Between a servo and a slipping clutch in a robot's shoulder we need a coupling that passes 4.2 N m both ways without rattle. Two go in each robot, 400 a year.

Take the face of the servo's output disc as zero. The disc is 22 mm across, with four M3 threads on a 16 mm circle. The clutch's driven disc lies from 25.5 to 28.5 mm out, on the same axis. It has two opposite notches, 21 mm wide, whose floors are 17.5 mm from the axis. Between servo and disc are the clutch's nuts, spring and plates, up to 32 mm across, on a shaft that ends 7 mm out; they turn relative to your part when the clutch slips.

The servo's bracket can slide about 1.5 mm either way along the axis before it is tightened. Dry, enclosed, slow motion.

The coupling has to reach round a 32 mm stack, so it is a fork: a U of 2.5 mm S355, laser-cut and bent, screwed on the servo's disc through four 3.4 mm holes. The prongs' inner faces are 36 mm apart, 2 mm clear of the plates and 0.5 mm above the notch floors.

Play is removed by shape. Near their tips the prongs taper 5° on each edge and are 21 mm wide where they enter the disc. The fitter slides the servo outward until they sit tight in the notches, then tightens the bracket. Cutting scatter becomes a small shift along the axis. The tips reach 29.5 mm, 1 mm past the disc.

Each prong takes 4.2 / (2 × 0.01925) = 109 N, across its 22 mm width. At the root that bends it to about 14 MPa. The base is loaded harder: 24 mm below the disc, the same force twists its 22 × 2.5 mm section to 109 × 24 / (0.31 × 22 × 2.5²) = 61 MPa of shear, against some 200 MPa at yield. So the fork is strong enough, but not rigid: over the 11 mm between screws and prong the base twists by about 0.0034 rad, which moves each prong 0.08 mm at the disc, or a quarter of a degree at full torque. That is spring, not play, and does not rattle.

The part in FreeCAD (millimetres):

```python
"""Clutch dog. A fork on the servo's horn: its prongs reach past the nuts into the clutch disc's notches."""

import math
import FreeCAD as App
import Part
from FreeCAD import Vector


def circle(r, count, start=0):
    return [(r * math.cos(a), r * math.sin(a)) for a in (math.radians(start + k * 360 / count) for k in range(count))]


SHEET, BEND_R = 2.5, 2.5  # thickness, and radius inside the bends
CLEAR = {3: 3.4, 4: 4.5, 5: 5.5, 6: 6.6}  # ISO 273 medium
HORN_H = 5
HORN_PATTERN = circle(8, 4, 45)
SERVO_X = 122
DISC_T = 3
LINING_T = 1.5
DOG_R, DOG_W, DOG_NOTCH, DOG_TAPER = 18, 22, 21, 5  # the servo is slid out until the tapered prongs sit tight in the notches
SHAFT_STEP = 160


def rounded_block(half, bottom, top, radius):
    """A block as wide as the dog, from -half to half in y, with its two lower edges along x rounded."""
    block = Part.makeBox(DOG_W, 2 * half, top - bottom, Vector(-DOG_W / 2, -half, bottom))
    edges = [e for e in block.Edges
             if abs(e.CenterOfMass.x) < 1e-6 and abs(e.CenterOfMass.z - bottom) < 1e-6]
    return block.makeFillet(radius, edges)


CLUTCH_X = SHAFT_STEP - 2 * DISC_T - LINING_T

seat = CLUTCH_X - SERVO_X - HORN_H
tip, flank = seat + DISC_T + 1, lambda z: DOG_NOTCH / 2 - (z - seat) * math.tan(math.radians(DOG_TAPER))
outside = rounded_block(DOG_R + SHEET, 0, tip, BEND_R + SHEET)
inside = rounded_block(DOG_R, SHEET, tip, BEND_R)
blank = outside.cut(inside)

points = [(-flank(0), 0), (flank(0), 0), (flank(tip), tip), (-flank(tip), tip)]
outline = Part.makePolygon([Vector(x, -2 * DOG_R, z) for x, z in points + points[:1]])
taper = Part.Face(outline).extrude(Vector(0, 4 * DOG_R, 0))
holes = [Part.makeCylinder(CLEAR[3] / 2, SHEET + 2, Vector(x, y, -1)) for x, y in HORN_PATTERN]

result = blank.common(taper).cut(holes).removeSplitter()
Part.show(result)
```
